- Guides the sliding end of a door stay along the inside of a cabinet door, and stops the door at 120°.
- Datum: middle of the shut door's outer face. X away from the hinge, Y inward. The door's skin is 1.5 mm stainless 304.
- Hinge axis at X -207, Y 17; the stay's fixed pivot at X -87, Y 31; 250 mm between its pins.
- The sliding pin is 6 mm across and runs along Y 15. On one of the two doors, 12 mm nylon washers squeeze the rail as a brake.
- The door's seal leaves 353 mm clear between its sides.
- The stay pulls with 340 N at the stop.
- 600 a year, two per machine.

First I find the pin's travel. With the door shut, it stands at X 162.5; at 120° the stay has drawn it to X -49.5. The slot is 6.5 mm wide for the 6 mm pin. Its hinge-side end meets the pin exactly at 120°, and the other end leaves 3.25 mm spare, so that the seal and not the slot stops the closing door.

The rail is an angle of 1.5 mm 304, laser cut and folded. A 10 mm foot lies on the door's skin for spot welds. The web reaches to Y 24, so the 12 mm washers run on flat metal with 3 mm to spare at the edge.

The rail is 350 mm long and so stays inside the seal. It runs on 122 mm past the stop, with room for more welds. At the stop the pin bears on 6 × 1.5 = 9 mm², or 38 MPa.

CAD program (OpenSCAD, mm):

```openscad
// Stay rail. X and Y run from the brief's datum; Z runs up from the middle of the web's thickness, not from the door's middle.

$fn = 96;

T = 1.5;
WIDTH = 400;
HALF = WIDTH / 2;
SHOULDER_D = 6;
SHOULDER_SLOT = 6.5;
STAY_L = 250;
STAY_PIVOT = [-87, 31];
DOOR_OPEN = 120;
RAIL_L = 350;
RAIL_REACH = 24;
RAIL_FOOT = 10;
SLOT_Y = 15;
HINGE_OUT = 7;
HINGE_DEPTH = 17;

// Where the stay's end stands in its rail when the door is so far open.
function slide(angle) =
    let (
        hinge_x = -HALF - HINGE_OUT,
        hinge_y = HINGE_DEPTH,
        dx = STAY_PIVOT[0] - hinge_x,
        dy = STAY_PIVOT[1] - hinge_y,
        pivot_x = hinge_x + dx * cos(angle) - dy * sin(angle),
        pivot_y = hinge_y + dx * sin(angle) + dy * cos(angle)
    )
    pivot_x + sqrt(pow(STAY_L, 2) - pow(pivot_y - SLOT_Y, 2));

start = slide(DOOR_OPEN) + (SHOULDER_SLOT - SHOULDER_D) / 2;
end = slide(0) + 3;

// Points of a quarter bend or less, from angle a to angle b.
function arc(centre, r, a, b, steps = $fn / 4) =
    [for (i = [0 : steps])
        let (angle = a + (b - a) * i / steps)
        centre + r * [cos(angle), sin(angle)]];

module rail() {
    bend = [3 * T, T / 2 - 2 * T];  // both fillets share this centre

    rotate([90, 0, 90])
        linear_extrude(height = RAIL_L, center = true)
            polygon(concat(
                [[T, T / 2 - RAIL_FOOT]],
                arc(bend, 2 * T, 180, 90),
                [[RAIL_REACH, T / 2], [RAIL_REACH, -T / 2]],
                arc(bend, T, 90, 180),
                [[2 * T, T / 2 - RAIL_FOOT]]
            ));
}

module slot() {
    hull()
        for (x = [start, end])
            translate([x, SLOT_Y, 0])
                cylinder(d = SHOULDER_SLOT, h = 2 * T, center = true);
}

difference() {
    rail();
    slot();
}
```
